This plate carries one side's motor, wheels and track on a small tracked robot. The same plate should serve left and right. Datum: a point on the axle line, y to the rear along it.

- Gearmotor on the inner face: a 9 mm boss, 2 mm high, round the shaft at y 79. M3 threads, 4.5 mm deep, at (74, ±12.5) and (63.2, ±6.25).
- Middle wheel: M4 bolt at y 13.
- Front idler: M4 bolt, adjustable from y −64 to −68, under a 10 mm flange and a 12 mm washer.
- Frame brackets: M3 screws on the axle line at y 39.5 and −35.5, which must hold the side square.
- The track loop ends at y −94 and 108. The floor is 29 mm from the axle line, above or below, since the robot also runs upside down. Keep 5 mm off it.

The idler can pull back with 27 N, 31.5 mm outboard of the plate's mid-thickness. Wall strikes bring 0.6 J there. Make 4,000 a year.

Every interface lies on the axle line or in pairs about it. A flat plate, symmetrical about that line, therefore fits both sides and either way up, and one laser program cuts it. It is 6061-T6, deburred and anodised.

The thickness is 2 mm, level with the motor's boss, which a 9.3 mm hole locates. The plate is 170 x 35 mm, so its edges stay 11.5 mm off the floor.

The idler's pull finds its weakest section at the slot: 30.5 mm of metal, 20 mm³. The idler's pull gives 27 x 31.5 = 850 N mm, or 42 MPa. A wall strike is another matter. The plate ahead of the front bracket stores about 0.2 J before it yields, so a hard hit can bend it, and it is then replaced.

The slot is 4.5 mm wide with 4 mm of travel, narrow enough for flange and washer to span. Bracket holes are 3.2 mm to hold the side square; motor holes are 3.4 mm.

The part in CadQuery (millimetres):

```python
"""Side plate. Flat, and the same on both sides and either way up: its x is the vehicle's y, its y the height over the axles."""

from math import cos, radians, sin
import cadquery as cq

M3_CLOSE, M3_CLEAR, M4_CLEAR = 3.2, 3.4, 4.5  # ISO 273; the close holes at the brackets set the frame square
SHEET = 2  # deck and side plates
PITCH = 8
RUN_LINKS = 18  # links in each run
DRIVE_Y, MIDDLE_Y = 79, 13
IDLER_Y = DRIVE_Y - RUN_LINKS * PITCH
IDLER_BACK, IDLER_OUT = 1, 3  # the idler's bolt shifts back to close the track, and out to take up wear; under the washer
CORNER_R = 1
BRACKET_YS = (39.5, -35.5)
PLATE_L, PLATE_H, PLATE_Y = 170, 35, 8  # sizes and middle
SHAFT_OFFSET = 5
BOSS_D = 9
MOUNT_R, MOUNT_ANGLES = 12.5, (0, 180, 240, 300)  # M3 threads
MOTOR_Y = DRIVE_Y - SHAFT_OFFSET  # each gearbox is turned so that its shaft lies behind the motor's axis


def polar(radius, angle):
    return radius * cos(radians(angle)), radius * sin(radians(angle))


mounts = [polar(MOUNT_R, angle - 90) for angle in MOUNT_ANGLES]

plate = (
    cq.Workplane("XY")
    .moveTo(PLATE_Y, 0)
    .rect(PLATE_L, PLATE_H)
    .extrude(SHEET)
    .edges("|Z")
    .fillet(CORNER_R)
    .faces(">Z")
    .workplane(origin=(0, 0, 0))
    .pushPoints([(IDLER_Y + (IDLER_BACK - IDLER_OUT) / 2, 0)])  # sets the upper run's sag to 5 mm
    .slot2D(IDLER_BACK + IDLER_OUT + M4_CLEAR, M4_CLEAR)
    .cutThruAll()
    .pushPoints([(MIDDLE_Y, 0)])
    .hole(M4_CLEAR)
    .pushPoints([(y, 0) for y in BRACKET_YS])
    .hole(M3_CLOSE)
    .pushPoints([(DRIVE_Y, 0)])  # locates the gearbox by its boss
    .hole(BOSS_D + 2 * 0.15)
    .pushPoints([(MOTOR_Y + x, y) for x, y in mounts])
    .hole(M3_CLEAR)
)

result = plate
```
